Clamp the standing inner ring of a 70 × 100 × 13 crossed roller bearing on its sleeve. The sleeve's M70 × 1 thread runs from 0.5 to 5 mm above the bearing's upper face; the ring may be touched out to 78 mm, and everything outside 83.6 mm turns or seals. A table with a 92 mm bore turns round the nut, and a fixture may cover it from 10 mm up. Sideways load on the table tips the bearing with up to 66 N m. Dust falling into the table's bore should be kept off the rollers. The nut is tightened from above, and 800 are needed yearly.

The nut has two jobs at two diameters, so it is stepped. Its lower 2 mm is 78 mm across and bears on the inner ring alone; above that a flange of 91.6 mm covers the rollers and runs 0.2 mm inside the turning table. The top is level with the sleeve's end, 5 mm above the bearing.

Tightened to 80 N m, the thread pulls about 80 / (0.2 × 0.07) = 5.7 kN. The joint would start to open at roughly 100 N m of tipping, above the 66 N m asked.

C45 turned from tube wastes little. Thread and clamping face are cut in one chucking, so the face pulls square on the ring. Four 4 mm holes, 2 mm deep on an 80 mm circle, take a pin spanner, since the table leaves no room to grip the rim. The nut is blackened.

CAD program (CadQuery, mm):

```python
"""Inner ring nut. It bears on the bearing's inner ring alone, whatever that ring's width.

The bearing's upper face lies at z = 32, and +Z points up, away from the bearing.
"""

import cadquery as cq

EDGE = 0.3  # broken edges
GAP = 0.2  # running gaps that keep grease in and dust out
CROSS_D = 70
CROSS_W = 13
CROSS_INNER_SHOULDER, CROSS_OUTER_SHOULDER = 78, 92
Z_CROSS = 19
Z_CROSS_END = Z_CROSS + CROSS_W
Z_SLEEVE_END = 37
INNER_NUT_D, INNER_NUT_STEP = CROSS_OUTER_SHOULDER - 2 * GAP, 2  # its flange covers the rollers
SPANNER_HOLES, SPANNER_PCD, SPANNER_D, SPANNER_DEPTH = 4, 80, 4, 2

thread, shoulder, flange, step = CROSS_D / 2, CROSS_INNER_SHOULDER / 2, INNER_NUT_D / 2, Z_CROSS_END + INNER_NUT_STEP

nut = (
    cq.Workplane("XZ")
    .polyline([
        (thread, Z_CROSS_END),
        (shoulder - EDGE, Z_CROSS_END),
        (shoulder, Z_CROSS_END + EDGE),
        (shoulder, step),
        (flange - EDGE, step),
        (flange, step + EDGE),
        (flange, Z_SLEEVE_END - EDGE),
        (flange - EDGE, Z_SLEEVE_END),
        (thread, Z_SLEEVE_END),
    ])
    .close()
    .revolve(360, (0, 0, 0), (0, 1, 0))
    .faces(">Z")
    .workplane(origin=(0, 0, Z_SLEEVE_END))
    .polarArray(SPANNER_PCD / 2, 0, 360, SPANNER_HOLES)
    .hole(SPANNER_D, SPANNER_DEPTH)
)

result = nut
```
